A small spring-applied brake has to sit over the end of an upright shaft in a robot's arm, with a circuit board above it. This part carries both. All positions are from the shaft's axis.
- Posts: two, at (−7, ±39), with 6 mm spigots 2.5 high and M4 threads.
- Brake: 44 mm across, 14.5 high, spigot 22 × 2 underneath, three M3 screws at 19 mm radius from 180°, reaching 3.7 mm past its seat. It must sit within 0.08 mm of the shaft's axis and holds 0.5 N m.
- Board: four standoffs of 4.2 mm at (±11, ±32), to be clinched in.
- Beside it: a motor's flat side at x −24.9, and two screw heads of 10 mm at (21.3, ±42).
- Below it: four M4 screws at (−17.5, ±40) and (3.5, ±40), which set a belt's tension; a 3 mm key must reach them from above.
- Dry, under a cover. 800 a year.

Only position is demanding here; 0.5 N m is nothing for a steel plate. I laser-cut it from 4 mm S235, which takes the M3 threads to their full 3.7 mm and lets standoffs be clinched.

A laser edge isn't true enough to centre a brake. The 22 mm seat and both 6 mm post holes are therefore cut undersize and bored on the mill in one holding, within 0.02 mm of each other. Zinc is masked off there.

The plate is 46 × 74 mm, just wider than the brake, and stays 1.9 mm from the motor. Its corners are rounded by 10 mm, because square ones would touch the screw heads at (21.3, ±42); now about 2 mm remains. Two ears, 13 mm wide, reach out to the posts between the belt's screws, and leave these open to the key.

The part in CadQuery (millimetres):

```python
"""Brake bridge. It stands on two posts and carries the brake and the circuit board; z = 0 is its underside."""

import math
import cadquery as cq


def polar(radius, angle, centre=(0, 0)):
    return centre[0] + radius * math.cos(math.radians(angle)), centre[1] + radius * math.sin(math.radians(angle))


def ring(radius, count, start=0, centre=(0, 0)):
    return [polar(radius, start + 360 * k / count, centre) for k in range(count)]


def grid(x, y, centre=(0, 0)):
    return [(centre[0] + i * x / 2, centre[1] + j * y / 2) for i, j in ((-1, -1), (1, -1), (1, 1), (-1, 1))]


def both_sides(*points):
    return [(x, side * y) for x, y in points for side in (-1, 1)]


def moved(points, x, y=0):
    return [(px + x, py + y) for px, py in points]


STANDOFF_D = 4.2
TURN_BRAKE_D = 44
BRAKE_SEAT = 22
COUNTER_FLANGE_X = -7
BRIDGE_POSTS = both_sides((COUNTER_FLANGE_X, 39))
BRIDGE = 4
BRIDGE_SIZE = (TURN_BRAKE_D + 2, 74)
BRIDGE_CORNER = 10
BRIDGE_EAR = 13
SPACER_SEAT = 6
JUNCTION_AT = (1, 0)
JUNCTION_HOLES = grid(22, 64, (-1, 0))


def brake_holes(d):
    return ring(d / 2 - 3, 3, 180)


ears = (
    cq.Workplane("XY")
    .center(COUNTER_FLANGE_X, 0)
    .slot2D(math.dist(*BRIDGE_POSTS) + BRIDGE_EAR, BRIDGE_EAR, 90)
    .extrude(BRIDGE)
)
bridge = (
    cq.Workplane("XY")
    .rect(*BRIDGE_SIZE)
    .extrude(BRIDGE)
    .edges("|Z")
    .fillet(BRIDGE_CORNER)
    .union(ears)
)
for places, d in (([(0, 0)], BRAKE_SEAT), (BRIDGE_POSTS, SPACER_SEAT), (brake_holes(TURN_BRAKE_D), 3), (moved(JUNCTION_HOLES, *JUNCTION_AT), STANDOFF_D)):
    bridge = bridge.cut(cq.Workplane("XY").pushPoints(places).circle(d / 2).extrude(BRIDGE))

result = bridge
```
